Two lids, left and right, cover the paint tanks of a coating vehicle, and a person lifts each by its outer edge with one hand. Seen from the vehicle's centreline and the floor, a fixed spine reaches 40 mm out at 1,220 mm height, the side panel's face is 490 mm out and ends at 1,132, and the front end plate reaches 486 out and 1,216 up with its corner cut by 43 × 43 mm; from that plate's face to the cabinet behind is 533 mm, but on the cabinet the screw heads of a camera stand 5 mm proud in the left lid's swing. Two friction hinges of 5 N m each, 331 mm apart and the front one 98 mm behind that plate's face, have their pin 41 mm out and two M4 threads each, 17 mm from the pin and 40 mm apart, and must hold the lid at any angle; 200 lids are needed a year, splashed with epoxy.

The hinges allow 10 N m, so weight comes first. In 1.5 mm DC01 the lid weighs about 3.1 kg with its centre 250 mm from the pin: 3.1 × 9.81 × 0.25 = 7.6 N m, and it stays where it is left. In 2 mm sheet it would need 10 N m and might sink.

It is laser cut, bent twice and powder coated. The two 45 degree bends follow the end plate's cut corner and stiffen the outer edge. The inner edge stops 2 mm short of the spine. The camera's screw heads set the length of 525 mm: the hinges sit at the lid's middle, 98 + 331 / 2 = 263.5 mm behind the end plate's face, so the gap at the cabinet is 533 - 263.5 - 262.5 = 7 mm, and the left lid clears the heads by 2 mm as it opens. At 529 mm the gap would be 5 mm, the heads would take up all of it, and the lid would scrape them. The front edge lies 1 mm behind the end plate's face.

A notch 153 mm long and 20 high in the lower edge lets fingers in. Notch and hinge holes are symmetrical about the middle, so the same lid, turned round, fits the other side.

The part in CadQuery (millimetres):

```python
"""Hood lid. The right-hand lid, about the middle of its length; turned round it is the left-hand one."""

import math

import cadquery as cq

HALF = 490
SKIN = 1.5
LID_Z = 1132
HOOD_Z = 1220
HOOD_BEVEL = 45
INSIDE = HALF - SKIN
SPINE_HALF, GRIP_Y, GRIP_HIGH = 40, (-25, 128), 20
LID_HINGE_Y, LID_LENGTH = (-125, 206), 525  # the left lid swings past the camera's screw heads with 2 to spare
CLEAR = {3: 3.4, 4: 4.5, 5: 5.5, 6: 6.6, 8: 9, 10: 11, 12: 12.5}
HINGE_HOLES = [(17, -20), (17, 20)]

mid = sum(LID_HINGE_Y) / 2

# The section of the bent sheet, in x and z: the outside face, then the inside face back again
setback = SKIN * math.tan(math.radians(22.5))
outer = [(HALF, LID_Z), (HALF, HOOD_Z - HOOD_BEVEL), (HALF - HOOD_BEVEL, HOOD_Z), (SPINE_HALF + 2, HOOD_Z)]
inner = [
    (INSIDE, LID_Z),
    (INSIDE, HOOD_Z - HOOD_BEVEL - setback),
    (HALF - HOOD_BEVEL - setback, HOOD_Z - SKIN),
    (SPINE_HALF + 2, HOOD_Z - SKIN),
]
lid = cq.Workplane("XZ").polyline(outer + inner[::-1]).close().extrude(LID_LENGTH / 2, both=True)

# The inside radius of each bend is the sheet's thickness
for bends, radius in ((outer[1:3], 2 * SKIN), (inner[1:3], SKIN)):
    for x, z in bends:
        lid = lid.edges("|Y").edges(cq.selectors.NearestToPointSelector((x, 0, z))).fillet(radius)

# Grip notch in the lower edge
grip = (
    cq.Workplane("XY")
    .box(SKIN, GRIP_Y[1] - GRIP_Y[0], 2 * GRIP_HIGH)
    .edges("|X")
    .fillet(8)
    .translate((HALF - SKIN / 2, 0, LID_Z))
)
lid = lid.cut(grip)

# Hinge screw holes
hinge_holes = (
    cq.Workplane("XY", origin=(0, 0, HOOD_Z))
    .pushPoints([(SPINE_HALF + 1 + x, at - mid + y) for at in LID_HINGE_Y for x, y in HINGE_HOLES])
    .circle(CLEAR[4] / 2)
    .extrude(-SKIN)
)

result = lid.cut(hinge_holes)
```
